Over a mulcher's engine a tube cage stands with its two rear feet on sheet-steel shelves, one from each side of the machine, and this part backs up both shelves from below. Distances are from the machine's middle, the same left and right. The shelves, 5 mm thick and 100 mm wide, reach from 305 mm out to uprights at 490 mm; their bends begin at 477 mm. Each foot has M8 bolts at 321 and 377 mm, and the shelf another at 458 mm, all on one line. The engine's casing comes within 18 mm ahead of that line, its fan shroud starts 31 mm above the shelves' underside, and on one side an oil tank lies 23 mm below it. If the machine rolls over, each foot presses down with 1.6 kN. 120 are made a year.

A shelf alone would fail: 1.6 kN at 141 mm from its upright is 226 N m, and a strip of 100 x 5 mm would see 540 MPa. One straight bar under both shelves takes that bending and also keeps the two sides from spreading.

I use S355 flat bar, 30 x 20 mm, laid flat. From the outer bolt to the foot's middle there are 109 mm, so the bar bears 174 N m, or 119 MPa where a bolt hole weakens it. Its 30 mm width leaves 3 mm to the engine's casing; a bar of 40 mm would touch. Its 20 mm height leaves 3 mm over the oil tank.

It is sawn to 950 mm, so each end stops 2 mm short of the shelf's bend and the bar lies flat. Six holes are drilled and tapped M8 right through. With 20 mm of thread no nuts are needed underneath, so the bolts go in from above with one spanner.

The part in FreeCAD (millimetres):

```python
"""Strut tie."""

import FreeCAD as App
import Part
from FreeCAD import Vector

STAY_FOOT = (349, 138)
STAY_BOLTS = 56
STRUT_TIE, STRUT_TIE_X, STRUT_TIE_BOLT_X = (30, 20), 475, 458  # a bar under both shelves, on which the stays stand


def both(points):
    """A plan or front outline from its left half."""
    return [*points, *((-p[0], *p[1:]) for p in reversed(points))]


def pierce(part, points, d, depth):
    """Cuts holes through one wall of the open part."""
    return part.cut([Part.makeCylinder(d / 2, depth, Vector(x, y, z - depth / 2)) for x, y, z in points])


STAY_HOLES = [(STAY_FOOT[0] + k * STAY_BOLTS / 2, STAY_FOOT[1]) for k in (-1, 1)]
STRUT_TIE_HOLES = [(STRUT_TIE_BOLT_X, STAY_FOOT[1])]

width, high = STRUT_TIE
tie = Part.makeBox(2 * STRUT_TIE_X, width, high, Vector(-STRUT_TIE_X, -width / 2, -high))
tie = pierce(tie, [(x, 0, 0) for x, _ in both(STAY_HOLES + STRUT_TIE_HOLES)], 8, 2 * high)

result = tie
Part.show(result)
```
